Design the front closure of a steel electrical box that hangs indoors, with its breaker worked from outside. The box is 156 mm wide and 172 mm high, and its side walls start 2 mm behind the closure's outer face.

From the middle of the top edge, two M4 screws enter lips of the box at 59 mm left, 9 mm down, and at 59 mm right, 163 mm down. The breaker's nose, 16.5 × 61 mm, is centred 40 mm right and 77 mm down and stands 1 mm proud of the outer face. The breaker's wider body begins 2.5 mm behind that face. Two more breakers may be added on site, one each side at 19.05 mm pitch; until then their places stay shut, and pliers should open them. The closure must be earthed through its screws. 3,000 are needed yearly.

Only 2.5 mm lies between the outer face and the breaker's body, so a flat 1.52 mm sheet suits: it leaves about 1 mm. I use DC01 steel, laser cut, with two side flanges bent on the brake and a powder coat. The screw seats are masked so that toothed washers reach bare metal.

The cover is 160 mm wide, so its 8 mm flanges pass the box sides with about 0.5 mm each. The open window is 19.5 × 62.5 mm, which gives the nose 1.5 mm at the sides and 0.75 mm at the ends.

The full window for three poles is 59 mm wide. Its outer thirds are closed by twist-outs, each held by one 3 mm bridge at the top and one at the bottom. The bridges stand in line, so the blank twists about them until they break. Their stubs can reach 1.1 mm into the window, and an added breaker's nose has only 0.75 mm there, so they must be filed flush before the cover goes back on. The slits are 1.1 mm wide, less than the sheet's thickness, which is why I cut them by laser and don't punch them.

CAD program (OpenSCAD, mm):

```openscad
// Cover.

$fn = 96;

T = 1.52;  // 16 gauge
SCREW_CLEAR = 4.8;
WIDTH = 160;
HEIGHT = 172;
FLANGE = 8;  // the cover's side flanges
SCREW_X = 59;
SCREW_EDGE = 9;
COVER_SCREWS = [[-SCREW_X, -SCREW_EDGE], [SCREW_X, SCREW_EDGE - HEIGHT]];
POLE = 19.05;
BREAKER_X = 40;
BREAKER_Z = -77;
WINDOW_W = 59;
WINDOW_H = 62.5;
OPENING_W = 19.5;
BRIDGE = 3;
SLIT = 1.1;  // round the twist-outs: the laser's narrowest slot
EPS = 0.01;

module window() {
    difference() {
        square([WINDOW_W, WINDOW_H], center = true);
        square([WINDOW_W - 2 * SLIT, WINDOW_H - 2 * SLIT], center = true);
        // each twist-out turns on two bridges in line
        for (x = [-POLE, POLE])
            translate([x, 0])
                square([BRIDGE, WINDOW_H + 2 * EPS], center = true);
    }
    square([OPENING_W, WINDOW_H], center = true);
}

module cover_holes() {
    translate([0, T + EPS, 0])
        rotate([90, 0, 0])
            linear_extrude(T + 2 * EPS) {
                translate([BREAKER_X, BREAKER_Z])
                    window();
                for (p = COVER_SCREWS)
                    translate(p)
                        circle(d = SCREW_CLEAR);
            }
}

// rectangle standing on y = 0, its two lower corners rounded
module section(width, depth, r) {
    hull() {
        for (x = [-1, 1])
            translate([x * (width / 2 - r), r])
                circle(r);
        translate([-width / 2, r])
            square([width, depth - r]);
    }
}

module inside() {
    translate([0, T])
        section(WIDTH - 2 * T, FLANGE - T + EPS, T);
}

module cover() {
    difference() {
        translate([0, 0, -HEIGHT])
            linear_extrude(HEIGHT)
                difference() {
                    section(WIDTH, FLANGE, 2 * T);
                    inside();
                }
        cover_holes();
    }
}

cover();
```
